Each laser head on our robot slides up and down by 150 mm between two upright guides. I need that guide: two for each head, four a machine, 20 a year.

It hangs on the inner face of a cross beam with a T-slot; take the slot's centre line as datum. A deck lies 10 mm above it. The head's base plate, 146 wide, runs 0.1 mm from the guide's face. Two flanged bushes, 10 across and bearing over 2 mm, guide it 50 mm to one side of the middle, and a plain 8 mm spacer passes 50 mm to the other side. The upper bush rises to 36 below the datum, the lower one sinks to 316 below, and the guide has to stop them there. A screw carries the head's weight; the guide takes jolts, 60 N outward at the lowest bush. Dusty, sometimes damp.

Sixty newtons isn't much, but at the slots' upper end it acts on a lever of 280 mm: 17 Nm. A flat 2 mm strip with two slots has a section modulus of about 90 mm³ and would reach 190 MPa, close to the yield of 5052-H32. Folding a 20 mm flange along each side raises that to about 460 mm³, and the stress falls to 37 MPa. So it is a laser-cut channel of 2 mm sheet, left bare, since 5052 stands the damp.

Outside it is 155 wide, which leaves the base plate 2.5 mm at each side. Both slots are 10.2 wide, 0.2 over the bush, and their centres run from 36 to 316 below the datum, so their ends are the stops. The spacer's slot could be narrower, but two equal slots let one piece serve at either end of a head. Two 6.6 mm holes, 120 apart, take the screws into the beam. The top ends 0.5 mm under the deck.

CAD program (CadQuery, mm):

```python
"""Hanger."""

import cadquery as cq

PROFILE = 40
MEMBER_Y, MEMBER_Z = 180, 725
FRAME_IN = MEMBER_Y - PROFILE / 2
RAIL_TOP = 735
HANGER, HANGER_SPAN, HEIGHT_RANGE = (155, 20, 2), 120, (-150, 0)  # a channel's width, depth and thickness; the heads stand at their highest
GUIDE_X, GUIDE_SPAN, GUIDE_PLAY = -50, 130, 0.2  # two bushes a side, 48 from the lift screw and 130 apart: the slide runs up to a friction of 1.3
GUIDE_BUSH = (10, 3)
BASE_PLAY = 0.1
BASE_Z, BASE = 565, (146, 2 * (FRAME_IN - HANGER[2] - BASE_PLAY), 12)
CLEAR = {3: 3.4, 4: 4.5, 5: 5.5, 6: 6.6, 8: 9}


def pair(half, middle=0):
    return (middle - half, middle + half)


GUIDE_Z = (-BASE[2] / 2, GUIDE_SPAN - BASE[2] / 2)  # of the two bushes, in the head
GUIDE_LOW, GUIDE_HIGH = (BASE_Z + z + v for z, v in zip(GUIDE_Z, HEIGHT_RANGE))
HANGER_FOOT, HANGER_TOP = GUIDE_LOW - 18, RAIL_TOP - 0.5


def make_hanger():
    """A channel on the near cross member's inner face, which is y = -160; the centre line of the member's slot, the datum, is at z = 725, and z points up. The guide bushes run in the slot that is nearer the lift screw, and stop at its ends; a spacer passes the other freely."""
    (width, depth, t), slot = HANGER, GUIDE_BUSH[0] + GUIDE_PLAY
    height = HANGER_TOP - HANGER_FOOT
    inside = (
        cq.Workplane("XY", origin=(0, -FRAME_IN + t, HANGER_FOOT))
        .box(width - 2 * t, depth - t, height, centered=(True, False, False))
        .edges("|Z and <Y")
        .fillet(t)
    )
    channel = (
        cq.Workplane("XY", origin=(0, -FRAME_IN, HANGER_FOOT))
        .box(width, depth, height, centered=(True, False, False))
        .edges("|Z and <Y")
        .fillet(2 * t)
        .cut(inside)
    )
    web = cq.Workplane("XZ", origin=(0, -FRAME_IN, 0))
    slots = (
        web.pushPoints([(x, (GUIDE_LOW + GUIDE_HIGH) / 2) for x in pair(GUIDE_X)])
        .slot2D(GUIDE_HIGH - GUIDE_LOW + slot, slot, 90)
        .extrude(-t)
    )
    holes = (
        web.pushPoints([(x, MEMBER_Z) for x in pair(HANGER_SPAN / 2)])
        .circle(CLEAR[6] / 2)
        .extrude(-t)
    )
    return channel.cut(slots).cut(holes)


result = make_hanger()
```
